This is the left half of a walking toy dog's trunk, closed by the right half at x = 0; places are (y rearward, z above the floor) in mm. It bears two hip shafts with 9 mm journals, drafted 0.6 degrees, at (21, 58) and (93, 50), each under 26 N. Their levers, driven by links, swing inside it and reach out to x = 20 in front and 18.2 behind. It holds 2.6 thick lugs with 4.45 holes: the gearbox's at (18, 41) and (33, 70.6), the battery box's at (103.5, 44). That box is 24.8 wide, with its rim at z = 27.2 over a belly door from y = 47 to 97, which also has a 10 wide tongue in front, from y = 44.5, and an ear behind, to y = 105, for its screw at y = 101.5. Wires 0.6 to 0.9 thick run beside the box. It also traps a neck tube (16 by 14, at (17, 72), tilted 27 degrees, 2.1 left for the wall), a soft tail (8 thick, grooved to 6.4, at (101.5, 67.5)), a chest board (24 by 14 by 0.8, at (6.6, 56)) behind a 26 by 8 window that is glued on from outside and a slide switch (8.6 by 4.4 by 4.5, at (37, 26.2)). The bib's 2.6 posts enter at (55, 48) and (31, 31.5). Indoors; 100,000 a year.

Nearly everything here is trapped between two halves, so I make an injection-moulded ABS half shell with a 1.6 wall, and let all ribs and bosses run along x, the mould's pull.

Three screw bosses stand where the lugs are, and a fourth at (85, 70.8) closes the back. Each ends in a 4.34 spigot that enters the other half, the first three through the lugs' 4.45 holes, so one feature locates lug and halves. The 2.1 pilot holes take 2.6 screws from the right, which leaves this side without screw wells.

The hip bushes have 9.3 bores with the journals' own 0.6 degree taper, so the play stays even. The front one bears over 4.6 mm: 26 / (9 × 4.6) = 0.6 MPa, little for greased ABS.

Three ribs reach to 12.5 from the middle and steady the battery box with 0.1 play; notches in them carry the wires. Notched ribs hold the chest board, a pocket the switch, and a plate grips the tail's groove.

The battery box sits on ribs along x, 1 thick, with the plain wall between them: one under each end of the box, and a foot on each of the three ribs beside it, which reaches 1.2 under its rim. A seat solid down to the skin would be about 3.3 thick beside the door against the wall's 1.6, so it would leave sink marks and slow the moulding.

CAD program (FreeCAD, mm):

```python
"""Left trunk half."""

import math
import FreeCAD as App
import Part
from FreeCAD import Vector

# y, z, wide, long, high, full, top, bottom, widen, swell, taper
TRUNK = ((71, 50, 24.8, 44, 29, 2.7, 2.55, 2.7, 0.05, 0.04, -0.23),  # barrel and rump
         (22, 60.5, 23, 20.5, 22, 2.7, 2.2, 2.8, 0, -0.16, 0))  # chest
BLEND = 7
DRAFT, BOSS_DRAFT, PARTING_DRAFT = 1, 0.6, 1.7  # degrees
WALL, RIB, SEAM = 1.6, 1.3, 0.1
FAR = 48  # beyond every shell's side
SCREW_PILOT, SCREW_BOSS = 2.1, 5.4
SPIGOT_H, SPIGOT_WALL = 1.2, 1.1  # closing bosses
LUG = 1.3  # half the thickness of a lug between two bosses
POST_D = 2.6
NECK_AT, NECK_PITCH, NECK_WALL, NECK_DRAFT = (17, 72), 27, 2, 0.75
NECK_TUBE = (16, 14)
HIPS = {"front": (21, 58), "rear": (93, 50)}
PAD_X, PAD_D, PAD_FLARE = 24.7, 21, 20
TRUNK_SCREWS = [((18, 41), LUG), ((33, 70.6), LUG), ((103.5, 44), LUG), ((85, 70.8), 0)]  # place, and the lug between the bosses
BIB_POSTS = [(55, 48), (31, 31.5)]
WINDOW_W = 26
WINDOW_Z = (52, 60)
WINDOW_LAP = 1.3
CHEST_BOARD, CHEST_Y, BOARD_NOTCH = (24, 14), 6.6, 2
TAIL_AT, TAIL_RISE, TAIL_D, TAIL_L = (101.5, 67.5), 27, 8, 18
TAIL_GROOVE = (-7, -4.6)
TAIL_NECK_D = 6.4
SWITCH_AT, SWITCH, SWITCH_LEVER, SWITCH_TRAVEL = (37, 26.2), (8.6, 4.4, 4.5), (2, 1.5, 3.5), 2
BAY_Y, BAY_Z, BAY_HALF = (47, 97), (27.2, 46.4), 11.1
DOOR_SCREW_Y, DOOR_EAR, DOOR_GAP, DOOR_TONGUE, TONGUE_Z = 101.5, 3.8, 0.25, (10, 3), 24
THIN_BOARD = 0.8
WIRE_NOTCHES, WIRE_NOTCH_DEPTH = [(55, 36.5, 44), (69, 35.5, 43.5), (83, 33, 37.5)], 2.4  # ribs beside the battery box: place, and the notch's foot and top
LINK_X = {"front": 16.2, "rear": 14.4}
LINK_T = 1.6
PLAY = 0.2
LEVER_T = 2
HIP_D = 9


def slope(angle):
    return math.tan(math.radians(angle))


LEVER_X = {end: x + LINK_T + PLAY for end, x in LINK_X.items()}
NECK = App.Placement(Vector(0, *NECK_AT), App.Rotation(Vector(1, 0, 0), NECK_PITCH))
TAIL_PLACE = App.Placement(Vector(0, *TAIL_AT), App.Rotation(Vector(1, 0, 0), TAIL_RISE - 90))


def height_over(x, y, z):
    """Roughly how far a point lies outside the trunk. The first term returned is the draft at the parting."""
    total = 0
    for at_y, at_z, wide, long, high, full, top, bottom, widen, swell, taper in TRUNK:
        along, up = (y - at_y) / long, (z - at_z) / high
        across = x / wide / math.exp(widen * math.tanh(up) + swell * math.tanh(along))
        along /= math.exp(taper * math.tanh(up))
        end = top if up > 0 else bottom
        reach = ((abs(across) ** full + abs(along) ** full) ** (end / full) + abs(up) ** end) ** (1 / end)
        total += math.exp((1 - reach) * min(long, high) / BLEND)
    return slope(PARTING_DRAFT) * x - BLEND * math.log(total)


def meet(start, end):
    """Where the line from a point inside to a point outside passes through the skin, and the skin's normal there."""
    for _ in range(22):
        middle = [(a + b) / 2 for a, b in zip(start, end)]
        start, end = (middle, end) if height_over(*middle) < 0 else (start, middle)
    nudges = [[v + 0.01 * (i == k) for i, v in enumerate(start)] for k in range(3)]
    normal = Vector(*(height_over(*p) - height_over(*start) for p in nudges))
    normal.normalize()
    return Vector(*start), normal


def on_skin(y, z):
    return meet((0, y, z), (FAR, y, z))[0]


def sections():
    """A fan of sections over the trunk's left side, each running a little past the parting."""
    count, past = 61, 1.2
    ys = [k[0] + s * k[3] for k in TRUNK for s in (-1, 1)]
    zs = [k[1] + s * k[4] for k in TRUNK for s in (-1, 1)]
    middle = 0, (min(ys) + max(ys)) / 2, (min(zs) + max(zs)) / 2
    size = max(k[2] for k in TRUNK), max(ys) - middle[1], max(zs) - middle[2]
    steps = [past * (2 * k / (count - 1) - 1) for k in range(count)]
    rays = [[[v / (1 + s * s + t * t) for v in (1 - s * s - t * t, 2 * s, 2 * t)] for t in steps] for s in steps]
    return Vector(*middle), [[meet(middle, [m + 2 * h * v for m, h, v in zip(middle, size, ray)]) for ray in row] for row in rays]


MIDDLE, ROWS = sections()


def skin(inset=0, start=0):
    """The trunk's left half from x = start, lofted through its sections; inset makes it smaller by an even wall."""
    points = [[p - normal * inset for p, normal in row] for row in ROWS]
    surface = Part.BSplineSurface()
    surface.approximate(points, 3, 3, 2, 0.03 * len(TRUNK) ** 0.7, ParamType="ChordLength")
    block = Part.makeBox(FAR - start, 200, 200, Vector(start, MIDDLE.y - 100, MIDDLE.z - 100))
    pieces = block.generalFuse([surface.toShape()])[0]
    return min(pieces.Solids, key=lambda s: s.Volume)


def across(y0, y1, z0, z1, a, b, draft=0):
    """A rectangle of the side view at x = a, extruded to x = b and narrowing by the draft."""
    (x0, i0), (x1, i1) = sorted([(a, 0), (b, abs(b - a) * slope(draft))])
    wedge = Part.makeWedge(z0 + i0, x0, y0 + i0, y0 + i1, z0 + i1,
                           z1 - i0, x1, y1 - i0, y1 - i1, z1 - i1)
    return wedge.rotated(Vector(0, 0, 0), Vector(1, 1, 1), -120)


def boss(at, d, a, b, draft=0):
    """A round post or hole along x, d across at x = a, narrowing by the draft on its way to x = b."""
    (x0, r0), (x1, r1) = sorted([(a, d / 2), (b, d / 2 - abs(b - a) * slope(draft))])
    if draft:
        return Part.makeCone(r1, r0, x1 - x0, Vector(x1, *at), Vector(-1, 0, 0))
    return Part.makeCylinder(d / 2, x1 - x0, Vector(x1, *at), Vector(-1, 0, 0))


def rib(y0, y1, z0, z1, x=-1):
    """A rib with that section at its free end, thickening toward the shell's side."""
    return across(y0, y1, z0, z1, x, FAR, -BOSS_DRAFT)


def cut(shape, *tools):
    for tool in tools:
        shape = shape.cut(tool)
    return shape.removeSplitter()


def join(shape, *features):
    for feature in features:
        shape = shape.fuse(feature)
    return shape.removeSplitter()


def lead_in(at, d, level, into):
    """The 0.3 chamfer at the mouth of a hole that runs in the direction into (1 or -1)."""
    return boss(at, d + 0.6, level, level + 0.35 * into, 45)


def past_neck(level):
    """All that lies beyond a level of the neck, toward the head. Its face leans off the seam as draft."""
    tilt = App.Placement(Vector(0, 0, level), App.Rotation(Vector(0, 1, 0), NECK_DRAFT))
    return Part.makeBox(140, 240, 90, Vector(-70, -120, 0)).transformed((NECK * tilt).toMatrix())


def neck_hole():
    size = NECK_TUBE[0] + 2 * SEAM
    return across(-size / 2, size / 2, -3.2, 3.2, -1, NECK_TUBE[1] / 2 + SEAM, DRAFT).transformed(NECK.toMatrix())


def spigot(at, lug=0):
    tip = -lug - SPIGOT_H
    tube = boss(at, SCREW_PILOT + 2 * SPIGOT_WALL + 0.04, lug, tip, BOSS_DRAFT)
    return cut(tube, boss(at, SCREW_PILOT, lug, tip, -BOSS_DRAFT), lead_in(at, SCREW_PILOT, tip, 1))


def shape_pilot_boss(room, at, depth, lug=0):
    """In a hollow: leaves a boss with a pilot hole down to x = depth."""
    room = cut(room, boss(at, SCREW_BOSS, lug, FAR, -BOSS_DRAFT))
    return join(room, boss(at, SCREW_PILOT, lug, depth, BOSS_DRAFT))


def shape_board_ribs(room, size, y, middle, root):
    """In a hollow: leaves two notched ribs for an upright board whose face lies at y."""
    edge = size[0] / 2 - BOARD_NOTCH
    for s in (-1, 1):
        z = middle + s * size[1] / 2
        holder = across(y - 1.5, y + THIN_BOARD + 1.7, *sorted((z - s * (RIB - 0.1), z + s * 0.3)), root, edge - 1.5, BOSS_DRAFT)
        room = cut(room, holder.cut(across(y - SEAM, y + THIN_BOARD + SEAM, z - 3, z + 3, 0, edge + 0.05)))
    return room


def hip_pad(end, inset=0):
    return boss(HIPS[end], PAD_D - 2 * inset, PAD_X - inset, 15, -PAD_FLARE)


def door_opening(z0, z1):
    """The left half of the belly's opening, with the ear for the door's screw; it widens toward the seam."""
    half, ear, lean = BAY_HALF + SEAM, DOOR_EAR, slope(DRAFT)
    front, back, tip = BAY_Y[0] - DOOR_GAP, BAY_Y[1] + DOOR_GAP, DOOR_SCREW_Y + ear
    points = [(-1, front), (half, front + half * lean), (half, back - half * lean), (ear, back - ear * lean), (ear, tip - ear * lean), (-1, tip)]
    outline = Part.makePolygon([Vector(x, y, z0) for x, y in [*points, points[0]]])
    return Part.Face(outline).extrude(Vector(0, 0, z1 - z0))


def trunk_skin():
    trunk = join(skin(), *(hip_pad(end) for end in HIPS))
    trunk = cut(trunk, past_neck(-SEAM))
    for at in BIB_POSTS:
        trunk = cut(trunk, boss(at, POST_D + SEAM, on_skin(*at).x - 5, FAR))
    return trunk


def trunk_room():
    (switch_y, switch_z), (long, wide, high) = SWITCH_AT, SWITCH
    room = join(skin(WALL, -1), *(hip_pad(end, WALL) for end in HIPS))
    room = cut(room, past_neck(-SEAM - NECK_WALL))
    for end, at in HIPS.items():  # bushes of the hip shafts
        x = LEVER_X[end] + LEVER_T + SEAM
        room = cut(room, boss(at, HIP_D + 2 * WALL, x, FAR, -DRAFT))
        room = join(room, boss(at, HIP_D + 0.3, x, PAD_X + 1, BOSS_DRAFT), lead_in(at, HIP_D + 0.3, x, 1))
    # the seat of the battery box, ribs that steady it and keep the wires off the links, and the door's opening
    for y in (BAY_Y[0] - 0.8, *(notch[0] for notch in WIRE_NOTCHES), BAY_Y[1] + 0.8):  # thin ribs under the box's ends and in line with those beside it; a solid seat would sink
        room = cut(room, across(y - 0.6, y + 0.6, 10, BAY_Z[0] + 0.12, BAY_HALF + 13, -1, BOSS_DRAFT))
    for y, foot, top in WIRE_NOTCHES:
        steady = across(y - RIB / 2 - 0.1, y + RIB / 2 + 0.1, 20, top + 1.6, 26, BAY_HALF + RIB + SEAM, BOSS_DRAFT)
        room = cut(room, steady.cut(across(y - 2, y + 2, foot, top, BAY_HALF, BAY_HALF + RIB + WIRE_NOTCH_DEPTH, DRAFT)))
    room = join(room, door_opening(10, BAY_Z[0] + 1))
    room = join(room, across(BAY_Y[0] - DOOR_TONGUE[1], BAY_Y[0] + 1, TONGUE_Z - 0.15, BAY_Z[0] + 1, -1, DOOR_TONGUE[0] / 2 + 3 * SEAM, DRAFT))
    room = join(room, across(DOOR_SCREW_Y, TRUNK_SCREWS[2][0][0] + 3.7, BAY_Z[0] - SEAM, BAY_Z[0] + 4, -1, LUG + 0.5, DRAFT))
    # the switch's pocket: floor, two sides, roof and end, with slots for its lever and its pins
    front, back, roof = switch_y - wide / 2 - SEAM, switch_y + wide / 2 + SEAM, switch_z + high + SEAM
    room = cut(room, rib(front - 1, back + 1, 15, switch_z - SEAM), rib(front - 1, front, 15, roof + 1), rib(back, back + 1, 15, roof + 1), rib(front - 1, back + 1, roof, roof + 1))
    room = cut(room, rib(switch_y - 0.5, switch_y + 0.5, 20, roof + 0.5, long / 2 + 0.05))
    room = join(room, across(switch_y - 1.25, switch_y + 1.25, 15, roof + 3, -1, (SWITCH_LEVER[0] + SWITCH_TRAVEL + 1) / 2 + 0.2, DRAFT))
    # the tail's hole, and the plate that grips its groove
    hole = Part.makeCylinder(TAIL_D / 2 + SEAM, TAIL_L - TAIL_GROOVE[1] - 0.3, Vector(0, 0, TAIL_L), Vector(0, 0, -1))
    room = join(room, hole.transformed(TAIL_PLACE.toMatrix()))
    plate = across(-7, 7, TAIL_GROOVE[0] - 0.18, TAIL_GROOVE[1] + 0.18, 25, -1, 0.5)
    neck_r = (TAIL_NECK_D - SEAM) / 2
    plate = plate.cut(Part.makeCone(neck_r - 5 * slope(0.5), neck_r, 5, Vector(0, 0, -4), Vector(0, 0, -1)))
    room = cut(room, plate.transformed(TAIL_PLACE.toMatrix()))
    # the chest's opening, and notched ribs for the board behind it
    room = join(room, across(-5, 5.5, WINDOW_Z[0] + WINDOW_LAP, WINDOW_Z[1] - WINDOW_LAP, -1, WINDOW_W / 2 - WINDOW_LAP, DRAFT))
    room = shape_board_ribs(room, CHEST_BOARD, CHEST_Y, sum(WINDOW_Z) / 2, 22)
    return join(room, neck_hole())


def trunk_hollow():
    room = trunk_room()
    for at, lug in TRUNK_SCREWS:
        room = shape_pilot_boss(room, at, on_skin(*at).x - 3, lug)
    return room


def trunk_spigots():
    return [spigot(at, lug) for at, lug in TRUNK_SCREWS]


outside = trunk_skin()
hollow = trunk_hollow()
proud = trunk_spigots()

half = cut(outside, hollow)
half = join(half, *proud)

result = half
Part.show(result)
```
